On each side of a delivery robot, the front and rear lower covers meet in an upright seam and need something firm behind it. Datum for the right side: z from the floor, x outward from a deck flange's outer face, y forward from the seam.

The deck flange holds the part with M4 screws from inside, at y ±6.5, z 271; the deck itself is at z 287. The covers' inner face is at x 15.1. Their M4 shoulder screws come from outside at y 5, z 69 and 219. The front cover has one more M4 screw, from the front at x 6.1, z 229. A stay from the chassis is screwed on at x 5.1, z 126, from the rear. A tyre turns 4.4 inside the datum, up to z 164 at full bump. A kick pushes inward with 200 N at z 69.

On the left everything is turned by 180 degrees about the vertical, except that the front cover's extra screw still comes from the front. 6,000 a year.

With a tyre only 4.4 mm away, the covers need a stiff backing. A solid bar of 15 x 25 fills the space between deck flange and covers, so the shoulder screws seat on metal. It runs from z 57 to 281, just past the lowest screw.

The kick bends the end below the stay: 200 N x 57 mm = 11.4 N m. At the stay's hole the section keeps about 730 mm³, so the stress is 16 MPa. That is little for 6061-T6.

Flat bar in this size needs only sawing, drilling and tapping in one jig. A folded channel would be lighter, but would need nuts for six screws on four faces.

The two holes along y go right through. The front cover's screw and the stay can then enter from either face, and the same bar, turned round, fits the left side.

The part in FreeCAD (millimetres):

```python
"""Seam bar. Hangs from the deck; both skirts are screwed to it. Origin: on the floor under its inner face."""

import FreeCAD as App
import Part
from FreeCAD import Vector

TAB_X = 206.9  # face of the frame that the covers' tabs lie on
LOW_TAB_Z = 271
SEAM_SCREW_Y, SEAM_SCREW_Z = 5, (69, 219)
SLIT_SCREW_AT = (213, 229)  # sunk in the slit's back wall
SEAM_BAR, SEAM_BAR_Z = (15, 25), (57, 281)
STAY_AT = (212, 126)

RIGHT = Vector(1, 0, 0)
AHEAD = Vector(0, 1, 0)

t, w = SEAM_BAR
height = SEAM_BAR_Z[1] - SEAM_BAR_Z[0]
bar = Part.makeBox(t, w, height, Vector(0, -w / 2, SEAM_BAR_Z[0]))
bar = bar.makeFillet(1, [e for e in bar.Edges if abs(e.BoundBox.ZLength - height) < 0.01])

# Bar screws
holes = [Part.makeCylinder(2, t + 2, Vector(-1, y, LOW_TAB_Z), RIGHT) for y in (-6.5, 6.5)]
# Seam screws: the shoulder seats on the bar, so the plastic isn't crushed
holes += [Part.makeCylinder(2, t + 2, Vector(-1, SEAM_SCREW_Y, z), RIGHT) for z in SEAM_SCREW_Z]
# Slit screw and stay head screw
holes += [Part.makeCylinder(2, w + 2, Vector(x - TAB_X, -w / 2 - 1, z), AHEAD) for x, z in (SLIT_SCREW_AT, STAY_AT)]

result = bar.cut(holes)
Part.show(result)
```
